This part fixes a ball joint to the wearer's hip. The joint carries an exoskeleton arm's upright. We need 10 a year, for indoor use.

Datum: the ball's centre, z up.
- **Hip plate:** a vertical face 23 mm behind the centre. It has four 4.5 mm holes at x = ±13, z = −15 and +7, for M4 screws from its far side.
- **Ball socket:** 18 mm across, from z = 0 down to −10, with a 6 mm drain in its floor.
- **Cap over the ball:** 36 mm across, from z = −1.6 up to +20. It has four M3 threads, 5 mm long, in its underside, on a 27 mm circle at 45 degrees to x. Its screws are M3 × 25, from below.

At work the ball presses down with 60 N. If the arm is let go, the upright lies against the cap and tips the joint with up to 12 N m, in any direction.

The tipping moment decides the shape. An outward fall pries the part off the plate, and the upper screws resist it. A back wall, 10 mm thick at its sides, therefore rises behind the cap to z = 14, so that the screws can stand 22 mm apart. Pivoting on the lower edge, each upper screw then sees about 210 N.

The wall is hollowed to 18.6 mm radius, which clears the cap by 0.6 mm and leaves 4.4 mm in the middle.

The body under the cap is 20 mm high, so an M3 × 25 screw reaches 5 mm into the cap's thread. The socket drops into an 18.2 mm recess, with a 6 mm hole beneath for the drain.

At ten a year I print it in PETG, standing and solid. Threads cut in plastic would wear, so the plate's screws go into M4 heat-set inserts.

The model, in CadQuery:

```python
"""Foot piece."""

import cadquery as cq

CLEAR = {2: 2.4, 3: 3.4, 4: 4.5, 5: 5.5}
INSERT_L = {3: 5, 4: 5, 5: 8}  # heat-set inserts, in holes of d + 1
PRINT_PLAY = 0.3
FOOT_D = 36
FOOT_H = 21.6
FOOT_BACK, FOOT_WALL, FOOT_WALL_TOP = 23, 10, 14
FOOT_SCREWS = [(x, z) for x in (-13, 13) for z in (-15, 7)]
SOCKET_D = 18
SOCKET_H = 10
DRAIN_D = 6
CAP_SKIRT = 1.6
CAP_PCD = 27


def insert_holes(points, y, d, more=2):
    """Insert holes at places (x, z) on a face at y that looks along +y."""
    return (
        cq.Workplane("XZ", origin=(0, y, 0))
        .pushPoints(points)
        .circle((d + 1) / 2)
        .extrude(INSERT_L[d] + more)
    )


def make_foot_piece():
    """Its back wall rises behind the cap, so that four screws hold it to the hip plate against a leaning arm."""
    r = FOOT_D / 2
    foot = (
        cq.Workplane("XY", origin=(0, 0, -FOOT_H))
        .moveTo(-r, 0)
        .threePointArc((0, -r), (r, 0))
        .lineTo(r, FOOT_BACK)
        .lineTo(-r, FOOT_BACK)
        .close()
        .extrude(FOOT_H - CAP_SKIRT)
        .faces("<Z")
        .edges()
        .chamfer(1)
    )
    cap_room = (
        cq.Workplane("XY", origin=(0, 0, -CAP_SKIRT))
        .circle(r + 2 * PRINT_PLAY)
        .extrude(FOOT_WALL_TOP + CAP_SKIRT)
    )
    wall = (
        cq.Workplane("XY", origin=(0, FOOT_BACK - FOOT_WALL / 2, -CAP_SKIRT))
        .rect(FOOT_D, FOOT_WALL)
        .extrude(FOOT_WALL_TOP + CAP_SKIRT)
        .cut(cap_room)
    )
    socket = cq.Workplane("XY").circle(SOCKET_D / 2 + 0.1).extrude(-SOCKET_H)
    drain = cq.Workplane("XY").circle(DRAIN_D / 2).extrude(-FOOT_H)
    cap_holes = (
        cq.Workplane("XY")
        .polarArray(CAP_PCD / 2, 45, 360, 4)
        .circle(CLEAR[3] / 2)
        .extrude(-FOOT_H)
    )
    return (
        foot.union(wall)
        .cut(socket)
        .cut(drain)
        .cut(cap_holes)
        .cut(insert_holes(FOOT_SCREWS, FOOT_BACK, 4, 0.8))
    )


result = make_foot_piece()
```
